- Three of these, all alike, catch the locking pieces of a tall sealed door and draw it shut.
- Datum: the 2 mm sheet wall that carries the part, and the plane in which the locked piece bears on it.
- Locking pieces: 5 mm steel, 20 to 24 wide. Two slide straight toward the wall; one swings in along it. Locked, their tips stand 10 to 13 mm from the wall. Withdrawn, they are at least 38 mm away, and the door must then pass freely.
- Motion: the last 3.5 mm of closing presses a foam seal.
- Load: 320 N outward, from the seal and a pull on the handle.
- Indoors, coated frame; 1500 a year.

The locking piece has to be caught before the foam is squeezed, then pulled in and held. So the catch is a flat with a ramp in front of it.

The ramp is 14 long at 20°, which gives 4.8 mm of draw for the 3.5 mm needed. The flat runs to 18 mm from the wall, so a tip at 13 mm rests 5 mm onto it and isn't left on the slope. The whole part projects about 33 mm and clears a withdrawn tip. It is 50 wide, which gives the swinging piece a surface to slide along as it comes in.

It is 3 mm S355, laser cut, bent twice, welded to the wall by its 25 mm leg and powder coated with the frame. Loaded at the bend to the ramp, 19 mm from the wall, the root sees 320 × 17.5 ÷ (50 × 3² ÷ 6) = 75 MPa.

The part in CadQuery (millimetres):

```python
"""Keeper. Its ramp draws the door against the seal."""

from math import cos, radians, sin, tan
import cadquery as cq

PLATE = 3
KEEPER_W, KEEPER_FLAT, KEEPER_RAMP, KEEPER_RAMP_L = 50, 19, 20, 14

h = PLATE / 2
tip = (KEEPER_FLAT + KEEPER_RAMP_L * cos(radians(KEEPER_RAMP)), -h - KEEPER_RAMP_L * sin(radians(KEEPER_RAMP)))

# half the thickness, square to the ramp
dx, dy = h * sin(radians(KEEPER_RAMP)), h * cos(radians(KEEPER_RAMP))
miter = h * tan(radians(KEEPER_RAMP / 2))

# corners of the two bends
heel_out, heel_in = (0, -PLATE), (PLATE, 0)
ramp_out, ramp_in = (KEEPER_FLAT + miter, 0), (KEEPER_FLAT - miter, -PLATE)


def corners(*points):
    """Selects the upright edges at two corners of the section."""
    a, b = [cq.selectors.NearestToPointSelector((x, y, 0)) for x, y in points]
    return a + b


keeper = (
    cq.Workplane("XY")
    .workplane(offset=-KEEPER_W / 2)
    .polyline([
        (0, 22),
        heel_out,
        ramp_in,
        (tip[0] - dx, tip[1] - dy),
        (tip[0] + dx, tip[1] + dy),
        ramp_out,
        heel_in,
        (PLATE, 22),
    ])
    .close()
    .extrude(KEEPER_W)
    .edges("|Z").edges(corners(heel_in, ramp_in)).fillet(PLATE)
    .edges("|Z").edges(corners(heel_out, ramp_out)).fillet(2 * PLATE)
)

result = keeper
```
